- In a robot's wrist, a large bevel gear is screwed to the inner ring of a crossed roller bearing. The part sits between the two and sets the gears' backlash, which changes by 0.69 mm for each millimetre of its thickness.
- Datum: the bearing's axis.
- A pilot on the gear, 115 mm in diameter, passes through the part into the bearing.
- The gear's shoulder is 164 mm across; the bearing ring's face is wider.
- 24 M8 screws pass through on a 139 mm circle, evenly spaced, at 18 kN each.
- The joint carries up to 2,400 N m by friction alone, so the part must not slip or settle.
- Thickness will be between 1.7 and 2.3 mm, measured at assembly.
- Runs near grease, indoors.
- Required: 300 a year.

Backlash follows this thickness steeply: an error of 0.05 mm shifts it by 0.035 mm. Picking from stock sheet sizes is too coarse, so each piece is ground to the measured value. I laser-cut the blank from 2.66 mm DC01 and grind both faces, which removes at least 0.36 mm. It is drawn at 2 mm.

The ring is 164 mm outside, flush with the gear's shoulder, and 116 mm inside, 0.5 mm clear of the pilot all round. It doesn't need to centre anything, because the pilot does that.

The 24 holes are 9 mm, so the screws never bear on their edges. The clamping carries the torque: 24 × 18 kN × 0.0695 m × 0.12 = 3,600 N m, half as much again as the 2,400 asked for. About 9,000 mm² of face remains between the holes, so the pressure is 48 MPa and soft steel won't settle.

CAD program (CadQuery, mm):

```python
"""Ring shim."""

import cadquery as cq

CLEAR = {4: 4.5, 5: 5.5, 6: 6.6, 8: 9, 10: 11, 12: 13.5, 16: 17.5, 24: 25}
RING_SHIM_T = 2
RACE_BORE = 57.5
RACE_IN_BOLTS = 69.5

shim = (
    cq.Workplane("XY")
    .circle(82)
    .circle(RACE_BORE + 0.5)
    .extrude(RING_SHIM_T)
    .cut(
        cq.Workplane("XY")
        .polarArray(RACE_IN_BOLTS, 0, 360, 24)
        .circle(CLEAR[8] / 2)
        .extrude(RING_SHIM_T)
    )
)

result = shim
```
